A toy-sized motor has to turn the upright drive shaft of a floor robot at a fortieth of its own speed. This is the driven wheel, 200,000 a year.

Datum: the shaft's axis, and the shoulder on which the wheel stops.

- Shaft: steel, 2 mm, knurled, running 13.5 mm up from a 2.5 mm shoulder.
- Worm: acetal, one start, module 0.5, pitch diameter 5 mm. Its axis is horizontal, 7.15 mm above the shoulder and 12.5 mm from the shaft.
- A bearing begins 10.5 mm above the shoulder; the housing's wall is at radius 11.1 mm.
- Speed 225 rpm, greased, about 1.4 hours per run.
- The worm locks, so the wheel must hold 97 mN m when somebody shoves the robot.

The ratio and the one-start worm give 40 teeth of module 0.5, a pitch diameter of 20 mm and so the 12.5 mm centre distance. I mould the wheel in PA6, because acetal running on an acetal worm wears badly.

The teeth are straight. They touch the worm over a smaller area than hollowed teeth would, but the wheel leaves its mould without turning. The face is 3.5 mm wide and centred on the worm. A shove puts 97/10 = 9.7 N on a tooth, about 14 MPa averaged over the face.

The hub is 9.4 mm long. It reaches 5.4 mm below the teeth to the shaft's shoulder, so pressing it home sets the height, and it ends 1.1 mm under the bearing. Its 1.98 mm bore grips the knurl over the full length.

The bore's lead-in is only 0.1 mm, so that the hub sits flat: its mouth is 1.98 + 2 × 0.1 = 2.18 mm, and a ring 0.16 mm wide bears on the 2.5 mm shoulder. A lead-in of 0.3 mm would open the foot to 2.58 mm; the shoulder's edge would wedge into the cone and the wheel would sit at least 0.04 mm low.

Between hub and rim is a 1.5 mm web, which keeps the wall even so that the rim cools round.

CAD program (FreeCAD, mm):

```python
"""Worm wheel."""

import math
import FreeCAD as App
import Part
from FreeCAD import Vector

DRAFT = 1
FINE = 0.6  # draft of the hub
SNUG = 0.02  # the bore is so much under its shaft; the shaft's knurl bites deeper
SHAFT = 2
MODULE, PRESSURE_ANGLE, BACKLASH, FACE = 0.5, 20, 0.04, 3.5
WHEEL_TEETH = 40  # 40:1 with the one-start worm
CASE_TOP = 39
CASE_LID_TOP = CASE_TOP + 1.6
WORM_WHEEL_SEAT = CASE_LID_TOP + 0.4
MOTOR_FLATS = 15.1
MOTOR_Z = CASE_LID_TOP + MOTOR_FLATS / 2


def polar(r, bearing):
    return Vector(r * math.cos(math.radians(bearing)), r * math.sin(math.radians(bearing)), 0)


def boss(d, z0, z1, draft=FINE):
    """Round post, d across at z0, that narrows toward z1."""
    r, tip = d / 2, d / 2 - abs(z1 - z0) * math.tan(math.radians(draft))
    return Part.makeCone(r, tip, abs(z1 - z0), Vector(0, 0, z0), Vector(0, 0, math.copysign(1, z1 - z0)))


def involute(angle):
    return math.tan(angle) - angle


def half_tooth(teeth, r, module=MODULE):
    """Half the angle that a tooth covers at radius r, in radians."""
    pitch, alpha = module * teeth / 2, math.radians(PRESSURE_ANGLE)
    return (math.pi * module / 2 - BACKLASH) / (2 * pitch) + involute(alpha) - involute(math.acos(min(1, pitch * math.cos(alpha) / r)))


def toothing(teeth, module=MODULE):
    """An involute wheel with a tooth on +x."""
    pitch = module * teeth / 2
    root, tip = pitch - 1.25 * module, pitch + module
    base = max(pitch * math.cos(math.radians(PRESSURE_ANGLE)), root - 0.1)
    flank = [(r, math.degrees(half_tooth(teeth, r, module))) for r in (base, pitch, tip)]
    foot = flank[0][1]
    step = 360 / teeth
    edges = []
    for i in range(teeth):
        middle = i * step
        rising = [polar(r, middle - a) for r, a in flank]
        falling = [polar(r, middle + a) for r, a in reversed(flank)]
        start, end = polar(root, middle - foot), polar(root, middle + foot)
        edges += [
            Part.LineSegment(start, rising[0]).toShape(),
            Part.Arc(*rising).toShape(),
            Part.LineSegment(rising[2], falling[0]).toShape(),
            Part.Arc(*falling).toShape(),
            Part.LineSegment(falling[2], end).toShape(),
            Part.Arc(end, polar(root, middle + step / 2), polar(root, middle + step - foot)).toShape(),
        ]
    return Part.Face(Part.Wire(edges))


def make_worm_wheel():
    """PA6, beside a worm of acetal. z = 0 is the lower end of the teeth; the shaft's shoulder lies at z = -5.4."""
    low = WORM_WHEEL_SEAT - (MOTOR_Z - FACE / 2)
    high = FACE + 0.5
    gear = toothing(WHEEL_TEETH).extrude(Vector(0, 0, FACE))

    # a web in the middle and a hub
    rim = MODULE * WHEEL_TEETH - 5.2
    gear = gear.cut(boss(rim, 0, 1, DRAFT)).cut(boss(rim, FACE, FACE - 1, DRAFT))
    gear = gear.multiFuse([boss(4.8, FACE / 2, z) for z in (low, high)]).removeSplitter()

    r, lead_in = (SHAFT - SNUG) / 2, 0.1  # small, so that the foot sits flat on the shaft's 2.5 shoulder
    gear = gear.cut(Part.makeCylinder(r, high - low, Vector(0, 0, low)))
    gear = gear.cut(Part.makeCone(r + lead_in, r, lead_in, Vector(0, 0, low)))
    return gear.removeSplitter()


result = make_worm_wheel()
Part.show(result)
```
